A skid at each end of a robot's brush deck sets how deep the brush works and lifts the deck over 5 mm door sills, forwards and in reverse. The brush is 100 mm across and its bristles should bend 3 mm on the floor. The deck swings on a pivot 160 mm behind the brush axis and 80 mm above it, and is level when the axis is 50 mm above the floor. Raised by 10.4 degrees, it must clear an upright rail 230 mm ahead of the pivot and 71 to 97 mm below it. From the brush axis, the deck's flat end offers two M4 threads 16 mm below it, 46 mm ahead and 46 mm behind. One design must fit both ends: one has a belt guard of 38.4 mm radius round the axis, and a screw head 9.5 mm across stands out 48.5 mm behind and 36 mm below. Each skid presses on the floor with about 32 N and slides all day over hard floors that must not be marked. Allow for 600 a year.

Acetal slides easily and is softer than stone or tile, so the skid wears and the floor does not. It is cut from 6 mm sheet by laser, then drilled and tumbled.

The floor lies 47 mm below the axis: 50 mm of brush less 3 mm of bend. At the front the outline climbs 8.3 mm in a run of 12, and at the rear 18.1 mm in 14, so a 5 mm sill always meets a slope; the corners are rounded to 4 mm.

The deck swings down by about a degree to reach the floor, so the running edge slopes, from 46.3 mm below the axis at its front corner to 48.1 mm at its rear one. A level edge would stand on its front corner with its rear end 1.4 mm up, and the bristles would bend only 2.5 mm.

Driving forwards, a front slope as steep as 51 degrees would jam on a square-edged sill. The sill would push at 39 degrees above level and the pivot lies about 32 degrees above the contact, so the deck would rise only at a friction below about 0.13, and acetal has 0.2 to 0.3. The outline's front corner therefore lies 50 mm ahead of the axis and 38 mm below it: that slope of 35 degrees lifts the deck at a friction of up to 0.4, and the raised skid clears the rail by 2 mm. Were the corner 5 mm further ahead at that height, the skid would strike the rail. In reverse the deck trails from its pivot, and the rear slope lifts it.

A hollow of 39.4 mm radius clears the belt guard by 1 mm and leaves 7.6 mm of material beneath. An 11 mm hole passes the screw head, which lets the skid lie flat. Because all holes go straight through, the same piece serves both ends. The running edge lies flat on the floor, and about 93 mm of it carries the 32 N at 0.06 MPa; on a level edge, only the front corner would.

The part in build123d (millimetres):

```python
"""Deck skid. It sets the brush's depth, closes the gap under the deck's end, and lifts the deck over sills.

The origin lies on the brush axis; X runs to the rear and Y up.
"""

import math
from build123d import *

CLEAR = {3: 3.4, 4: 4.5, 5: 5.5, 6: 6.6, 8: 9}  # ISO 273 clearance holes
ROLLER_D = 100
ROLLER_Z = ROLLER_D / 2
DECK_T = 6
TUNNEL_PORTS = [(-48.5, 50.5), (48.5, 50.5), (48.5, -36)]
SKID_LOW, SKID_SCREWS = 3 - ROLLER_Z, [(-46, -16), (46, -16)]  # 3 mm of bend
BELT_PITCH = 3
PULLEY_TEETH = (18, 72)


def holes(*patterns):
    """A sketch of round holes; each pattern is a diameter and its places."""
    with BuildSketch() as sketch:
        for d, places in patterns:
            with Locations(*places):
                Circle(d / 2)
    return sketch.sketch


def rounded(points, radius):
    with BuildSketch() as sketch:
        Polygon(*points, align=None)
        fillet(sketch.vertices(), radius)
    return sketch.sketch


def plate(outline, t, *patterns):
    with BuildPart() as part:
        with BuildSketch():
            add(outline)
            if patterns:
                add(holes(*patterns), mode=Mode.SUBTRACT)
        extrude(amount=t)
    return part.part


PITCH_RADII = [n * BELT_PITCH / math.tau for n in PULLEY_TEETH]

with BuildSketch() as outline:
    # The running edge slopes by the degree that the deck swings down to the floor; the front slope is flat enough to climb a sill
    add(rounded([(-55, -8), (-50, -38), (-38, SKID_LOW + 0.7), (58, SKID_LOW - 1.1), (72, -30), (56, -8)], 4))
    Circle(PITCH_RADII[1] + 5, mode=Mode.SUBTRACT)
    fillet(outline.vertices().group_by(Axis.Y)[-1].sort_by_distance((0, 0))[:2], 2)

result = plate(outline.sketch, DECK_T, (CLEAR[4], SKID_SCREWS), (11, TUNNEL_PORTS[2:]))
```
